Four posts join the arms of a racing quadcopter to its top plate.

- They hold the plate's underside 25 mm above the arms' top faces.
- From below, an M3 screw comes through the arm and enters the post by 4.5 mm. From above, an M3 screw enters by 6 mm.
- The lower screw pulls with up to 62 N when the motor lifts its arm.
- On the front two, a soft camera mount grips the outside near both ends and must slide on from the top. It needs at least 0.8 mm of its own thickness round the post.
- A propeller tip passes 6.5 mm from the front posts' axes, and 3 mm must stay free between it and the mount.
- All four are to be alike: 4,000 a year, dry outdoor use.

The propeller sets the largest diameter and the thread sets the smallest. From 6.5 mm, 3 mm of air and 0.8 mm of mount leave a radius of 2.7 mm. A 5 mm post fits that and keeps 1 mm of metal round an M3 thread; a 4 mm post would keep only 0.5 mm.

It is turned from 5 mm aluminium 6061-T6 bar and anodised black. The outside stays round and plain over its whole 25 mm, so that the mount can slide on and grip anywhere. Chamfers of 0.3 mm at both ends help it over the edge.

One 2.5 mm hole, the core size for M3, goes right through. Each end is then tapped 8 mm deep, more than either screw needs, so the post has no wrong way up. The 62 N pull is small for 4.5 mm of thread.

CAD program (CadQuery, mm):

```python
"""Standoff."""

import cadquery as cq

M3 = 3
STANDOFF_D, STANDOFF_L, STANDOFF_CHAMFER = 5, 25, 0.3
STANDOFF_THREAD = 8

standoff = (
    cq.Workplane("XY")
    .circle(STANDOFF_D / 2)
    .extrude(STANDOFF_L)
    .faces("<Z or >Z")
    .edges()
    .chamfer(STANDOFF_CHAMFER)
)
# drilled through at the tap's core size
standoff = standoff.cut(cq.Workplane("XY").circle((M3 - 0.5) / 2).extrude(STANDOFF_L))

thread = cq.Workplane("XY").circle(M3 / 2).extrude(STANDOFF_THREAD)
standoff = standoff.cut(thread).cut(thread.translate((0, 0, STANDOFF_L - STANDOFF_THREAD)))

result = standoff
```
